A hydraulic piston slides along the stem of a return valve and must pull that valve open near the end of its stroke. This part sits on the stem and passes on the pull, first through a spring and then solidly. Measured from the stem's shoulder:

- The stem is 5 mm in diameter, with a fixed washer 11.5 mm from the shoulder.
- The part rests against the shoulder and must be able to move 2 mm toward the washer before it butts.
- A spring between part and washer: 1.2 mm wire, 9.6 mm outside, 7.2 mm inside, 5.4 mm long when solid.
- The pushing face on the piston is flat, with an 8 mm hole around the stem.
- Everything runs inside a 12 mm bore, in hydraulic oil up to 80 °C.
- Once butted, it carries up to 2.9 kN in compression, once a cut.
- 3,000 a year.

The length follows from the gap: 11.5 less 2 mm of travel leaves 9.5. I split it into a flange, which the piston pushes and the spring stands on, and a tube inside the spring that butts on the washer.

The flange is 11 mm across. That covers the 8 mm hole by 1.5 mm all round and still clears the 12 mm bore. The tube is 6.9 mm outside and 5.1 inside, so it slides on the stem and leaves the spring 0.3 mm. Its section is 17 mm², and 2.9 kN gives about 170 MPa. The flange is 2.5 mm thick and shears at about 54 MPa around the tube. When the tube butts, the spring is still 7 mm long, clear of solid.

Alloy steel 42CrMo4, bought tempered to 30 HRC, carries this without later heat treatment. The sleeve is drilled and turned off the bar in one go, then tumbled to take off the burrs.

The part in FreeCAD (millimetres):

```python
"""Trip sleeve."""

import FreeCAD as App
import Part
from FreeCAD import Vector

SLEEVE_BORE = 5.1
SLEEVE_FLANGE = (11, 2.5)
SLEEVE_TUBE = (6.9, 7)

height = SLEEVE_FLANGE[1] + SLEEVE_TUBE[1]

flange = Part.makeCylinder(SLEEVE_FLANGE[0] / 2, SLEEVE_FLANGE[1])
tube = Part.makeCylinder(SLEEVE_TUBE[0] / 2, SLEEVE_TUBE[1], Vector(0, 0, SLEEVE_FLANGE[1]))
bore = Part.makeCylinder(SLEEVE_BORE / 2, height + 2, Vector(0, 0, -1))

result = flange.fuse(tube).cut(bore).removeSplitter()
Part.show(result)
```
